This hand knob focuses a microscope, and one design must serve both sides of the arm, 40,000 a year. Heights run outward from the arm's middle. A knurled 12 mm steel hub from 33 to 36 takes the torque, at most 500 N mm. On one side the knob also houses a reduction gear. Three planets turn in it 10.8 mm from the axis at 0, 60 and 120 degrees, on journals of 6.12, 2.02 and 2.02 mm, the first going right through. Their wheels are 17.4 mm across and lie between 39.8 and 47.2. A 39 mm disc must be held at 47.6 by three 2.2 mm tapping screws, 15.5 mm out at 175, 240 and 305 degrees. A 41.6 mm dial turns at 51.3 and needs a mark to be read against. On the other side a 46 mm collar reaches up to 26.5, with a 20 mm neck to 32.5.

The wheels reach 10.8 + 8.7 = 19.5 mm from the axis, so the inside is about 40.4 mm across and clears them by 0.7 mm. A 3 mm web at the hub's height carries everything. Its hole is 11.92 mm, so the hub's knurl bites.

ABS is moulded with the parting line at the widest point, 48.4 mm across at height 41. Both ends narrow from there and leave the mould without slides. Fourteen ribs, 50.4 mm over their tips, give grip; 500 N mm is only 20 N at that radius.

Three 4.8 mm posts stand beside the planets and hold the disc. The planet bearings are drilled and reamed in a jig after moulding, to 6.2, 2.1 and 2.1 mm, because shrinkage would shift the gear centres.

The rim runs from 27 to 51, so it clears the collar by 0.5 mm and the dial by 0.3 mm. A 0.5 mm notch in its edge is the mark.

The model, in CadQuery:

```python
"""Coarse knob. The near one carries the reduction gears; the far one is alike."""

from math import cos, radians, sin, tan
import cadquery as cq

MODULE = 0.4
HUB_D = 12
KNOB_Z = (27, 51)
WEB_Z = (33, 36)
KNOB_BELLY = 41
KNOB_BORE = 40.6
WHEEL, PINION = (42, -0.3), (12, 0.3)  # teeth and shift in each of the fine drive's four meshes, 150 : 1 in all
PLANET_R = MODULE * (WHEEL[0] + PINION[0]) / 2
PLANET_ANGLES = (0, 60, 120)
DISC_Z = 47.6
WEB_BORES = (6.2, 2.1, 2.1)
DISC_POSTS = (15.5, (175, 240, 305))


def polar(r, angle):
    return r * cos(radians(angle)), r * sin(radians(angle))


def post(d, start, end, at, draft):
    """A round boss or core of diameter d at its start; with draft it widens toward the end."""
    height = abs(end - start)
    direction = cq.Vector(0, 0, 1 if end > start else -1)
    return cq.Solid.makeCone(d / 2, d / 2 + height * tan(radians(draft)), height, cq.Vector(*at, start), direction)


rib = cq.Workplane(obj=cq.Solid.makeLoft([
    cq.Wire.makePolygon([cq.Vector(21, -w - 0.6, z), cq.Vector(r, -w, z), cq.Vector(r, w, z), cq.Vector(21, w + 0.6, z)], close=True)
    for z, r, w in ((KNOB_Z[0] + 1.5, 22.9, 1.3), (KNOB_BELLY, 25.2, 1.8), (KNOB_Z[1] - 4, 23.9, 1.3))
], True))

profile = [(KNOB_BORE, KNOB_Z[0]), (43.8, KNOB_Z[0]), (48.4, KNOB_BELLY), (44.6, KNOB_Z[1]), (KNOB_BORE + 0.2, KNOB_Z[1]), (KNOB_BORE - 0.2, WEB_Z[1]),
           (0, WEB_Z[1]), (0, WEB_Z[0]), (KNOB_BORE - 0.2, WEB_Z[0])]
knob = cq.Workplane("XZ").polyline([(d / 2, z) for d, z in profile]).close().revolve(360, (0, 0, 0), (0, 1, 0))
for k in range(14):
    knob = knob.union(rib.rotate((0, 0, 0), (0, 0, 1), k * 360 / 14))

web = cq.Workplane("XY", origin=(0, 0, WEB_Z[0]))
knob = knob.cut(web.circle((HUB_D - 0.08) / 2).extrude(WEB_Z[1] - WEB_Z[0]))

# the mark that the fine dial is read by
knob = knob.cut(cq.Workplane("XY").box(24 - 22.1, 0.5, 2.5, centered=(False, True, False)).translate((-24, 0, KNOB_Z[1] - 2.5)))

for angle in DISC_POSTS[1]:
    at = polar(DISC_POSTS[0], angle)
    knob = knob.union(post(4.8, DISC_Z, WEB_Z[1], at, 1))
    knob = knob.cut(post(1.75, WEB_Z[1] + 1, DISC_Z, at, 0.5))

for angle, d in zip(PLANET_ANGLES, WEB_BORES):
    knob = knob.cut(web.pushPoints([polar(PLANET_R, angle)]).circle(d / 2).extrude(WEB_Z[1] - WEB_Z[0], combine=False))

result = knob
```
